A lifting ram ends in a steel rack only 30 mm deep, too shallow a seat for the plate that carries the load. Design a block behind the rack's upper end that doubles the seat. One per machine, 150 a year.

Origin: the middle of the rack's back edge at its top end; x points away from the rack, z up.
- The rack is 50 mm wide. Its back has a groove 34.2 mm wide and 2 mm deep, with M12 threads through it at z = -26 and -50.
- A guide rail fills the groove below z = -64.
- The top plate lies on z = 0. It needs two M10 threads at x = 8.5, y ±15, and an 8 mm dowel between them.
- A bellows encloses everything within x = 34 and y = ±27.5, with its corners bevelled by 4.25 mm.

The plate carries 300 kg and a side force of 3,000 N, 18 mm above the seat.

The seat has to grow backward from 30 to 60 mm, inside a tight bellows. The block is 50 mm wide like the rack, stands 30 mm behind it, and is 63 mm high, which ends it 1 mm above the guide rail. It stays 4 mm clear of the bellows at the back, 2.5 mm at the sides and 1.6 mm at the bevelled corners.

A tongue 34 mm wide sits on the groove's floor and keeps the block from twisting. Beside it the block is relieved to stand 0.5 mm off the rack, so only the groove's floor sets how far back it stands.

Two M12 screws, sunk 13 mm, hold it to the rack. Their holes leave it 0.75 mm of play up or down, so they are tightened with the top plate bolted on, which draws the block flush with the rack's end. The top has two M10 threads, 21 mm deep, and a reamed dowel hole.

Stress is low, so S235 is enough. The block is sawn from bright flat bar, milled in three set-ups and blackened.

The part in CadQuery (millimetres):

```python
"""Ram head. It sits in the rail's groove, flush with the end of the rack, and doubles the seat of the top plate. The brief's origin lies here at x = 57.5, z = 234."""

import cadquery as cq

dowel_d = 8
groove_depth = 2
z_module = 2.5
z_teeth = 24
z_radius = z_module * z_teeth / 2
z_rack_width = 50
z_rack_depth = 30
z_rack_span = (-388, 234)
z_rack_tip = z_radius - z_module
z_rack_back = z_rack_tip + z_rack_depth
z_rail_width = 34
z_rail_height = 32
z_rail_span = (-400, 170)
z_seat = z_rack_back - groove_depth
z_rail_head = z_seat + z_rail_height
ram_head_low = z_rail_span[1] + 1
PITCH = {3: 0.5, 4: 0.7, 5: 0.8, 6: 1, 8: 1.25, 10: 1.5, 12: 1.75, 16: 2}
TAP_DRILL = {4: 3.3, 5: 4.2, 6: 5, 8: 6.8, 10: 8.5, 12: 10.2, 16: 14}
CLEARANCE = {4: 4.5, 5: 5.5, 6: 6.6, 8: 9, 10: 11, 12: 13.5, 16: 17.5}
COUNTERBORE = {4: 8, 5: 10, 6: 11, 8: 15, 10: 18, 12: 20}

top_under = z_rack_span[1]
ram_head_spots, top_screw_xs, end_screws = [(0, 184), (0, 208)], (42, 66), (-15, 15)
ram_head_height = top_under - ram_head_low
ram_head_step = z_rack_back + 0.5

part = (
    cq.Workplane("XY", origin=(ram_head_step, 0, ram_head_low))
    .box(z_rail_head - ram_head_step, z_rack_width, ram_head_height, centered=(False, True, False))
    .union(
        cq.Workplane("XY", origin=(z_seat, 0, ram_head_low))
        .box(z_rail_height, z_rail_width, ram_head_height, centered=(False, True, False))
    )
)

part = (
    part.copyWorkplane(cq.Workplane("YZ", origin=(z_rail_head, 0, 0)))
    .pushPoints(ram_head_spots)
    .cboreHole(CLEARANCE[12], COUNTERBORE[12], 13, z_rail_height)
)

part = (
    part.copyWorkplane(cq.Workplane("XY", origin=(0, 0, top_under)))
    .pushPoints([(top_screw_xs[1], y) for y in end_screws])
    .cboreHole(TAP_DRILL[10], 10, 21, 21 + 3 * PITCH[10])
)

part = (
    part.copyWorkplane(cq.Workplane("XY", origin=(0, 0, top_under)))
    .pushPoints([(top_screw_xs[1], 0)])
    .hole(dowel_d, 13)  # 8 H7
)

result = part
```
